A ball launcher lets one 40 mm ball down for each turn of an upright shaft. This part, on that shaft, does the timing. Origin: shaft axis; z from the table.

- Ball passage: vertical, 43 mm bore, its axis 56.9 mm away toward -x.
- Between z 298 and 300 the part must hold back the queue for most of the turn, and leave the bore fully free once.
- A leaf spring under that level carries the released ball. Its tip leans on the part between z 286 and 298. It must be held about 30 mm from the axis while the bore is free, then let in to about 14 mm so that the ball drops.
- Shaft: 6 mm, ending at z 302, with a flat 2 mm from the axis from z 288 up. The part stands on the shoulder at the flat's lower end. A second, equal shaft drops in from above and must be driven too.
- Room: 45.6 mm radius.
- Up to 80 rpm, counterclockwise seen from above, reversing on a jam.
- Caught balls should be visible from above. 4,000 a year.

Both jobs repeat once a turn, so one moulding does both and can't lose its timing.

A disc of 45 mm radius and 2 mm thickness reaches 45 - 35.4 = 9.6 mm into the bore and carries the queue. On one side it is cut flat, 28.5 mm from the axis. The eccentric stands out 1 mm past that flat and still clears the bore by 5.9 mm. The leading edge curves in gradually, so it slides between two balls and doesn't strike one.

Below the disc is an eccentric of 44 mm diameter, 8 mm off the axis. It reaches from 14 to 30 mm, which is the spring's stroke. It is hollow, to keep the walls thin.

An 11 mm hub runs from z 288 to 315.5 with a D-shaped bore. The bore tapers from both ends toward z 302, where the shafts meet, so the hub is also their coupling. Polycarbonate is tough enough for the thin disc, and being clear it shows a caught ball.

The model, in CadQuery:

```python
"""Feed cam. An escapement: the flat side lets one ball down onto the spring; then the disc carries the queue while the eccentric lets the spring open."""

import math
import cadquery as cq

RIB_DRAFT = 0.6
SHAFT_D = 6
FLAT = 2
CAM_R, CAM_CHORD, CAM_Z, CAM_HUB_Z = 45, 28.5, (298, 300), (288, 315.5)
CAM_LEAD_IN, CAM_LEAD_END = 8, 80  # the leading edge is an arc about a point so far out, and meets the rim at that angle
ECCENTRIC_D, ECCENTRICITY, ECCENTRIC_Z, ECCENTRIC_ANGLE = 44, 8, 286, 200  # its far side passes the spring 20 degrees before the middle of the disc's flat
STIRRER_Z = (302, 380)


def polar(at, r, angle):
    return at[0] + r * math.cos(math.radians(angle)), at[1] + r * math.sin(math.radians(angle))


def cone(d, z0, z1, taper=RIB_DRAFT, at=(0, 0)):
    """A round of diameter d at height z0. It narrows by taper on the way to z1."""
    height = abs(z1 - z0)
    end_r = d / 2 - height * math.tan(math.radians(taper))
    direction = cq.Vector(0, 0, 1 if z1 > z0 else -1)
    return cq.Workplane(obj=cq.Solid.makeCone(d / 2, end_r, height, cq.Vector(*at, z0), direction))


def shaft_bore(z0, z1, grow=0.4):
    """A tapered round with a flat toward +x."""
    d, flat = SHAFT_D + grow, FLAT + grow / 2
    end_flat = flat - abs(z1 - z0) * math.tan(math.radians(RIB_DRAFT))
    keep = (
        cq.Workplane("XZ")
        .polyline([(-d, z0), (flat, z0), (end_flat, z1), (-d, z1)])
        .close()
        .extrude(d, both=True)
    )
    return cone(d, z0, z1).intersect(keep)


under, top = CAM_Z
lead_in, eccentric = polar((0, 0), CAM_LEAD_IN, CAM_LEAD_END), polar((0, 0), ECCENTRICITY, ECCENTRIC_ANGLE)
edge_r = CAM_R - CAM_LEAD_IN

disc = (
    cq.Workplane("XY", origin=(0, 0, under))
    .moveTo(*polar((0, 0), CAM_R, CAM_LEAD_END))
    .threePointArc(polar((0, 0), CAM_R, CAM_LEAD_END - 112.5), polar((0, 0), CAM_R, CAM_LEAD_END - 225))
    .lineTo(*polar(lead_in, edge_r, CAM_LEAD_END + 90))
    .threePointArc(polar(lead_in, edge_r, CAM_LEAD_END + 45), polar((0, 0), CAM_R, CAM_LEAD_END))
    .close()
    .extrude(top - under)
)
beyond_chord = cq.Workplane("XY", origin=(-2 * CAM_R, -CAM_R, under)).box(
    2 * CAM_R - CAM_CHORD, 2 * CAM_R, top - under, centered=False
)
disc = disc.cut(beyond_chord).edges("|Z").edges("<X").fillet(6)

result = (
    disc
    .union(cq.Workplane("XY", origin=(*eccentric, under)).circle(ECCENTRIC_D / 2).extrude(top - under))
    .union(cone(ECCENTRIC_D, under, ECCENTRIC_Z, at=eccentric).faces("<Z").edges().fillet(0.6))
    .cut(cone(ECCENTRIC_D - 3.2, ECCENTRIC_Z, under, at=eccentric))
    .union(cone(11, under, CAM_HUB_Z[0]))
    .union(cone(11, top, CAM_HUB_Z[1]))
    .cut(shaft_bore(CAM_HUB_Z[0], STIRRER_Z[0]))
    .cut(shaft_bore(CAM_HUB_Z[1], STIRRER_Z[0]))  # for the second shaft, from above
    .cut(cone(SHAFT_D + 2, CAM_HUB_Z[1], CAM_HUB_Z[1] - 1, 45))
)
```
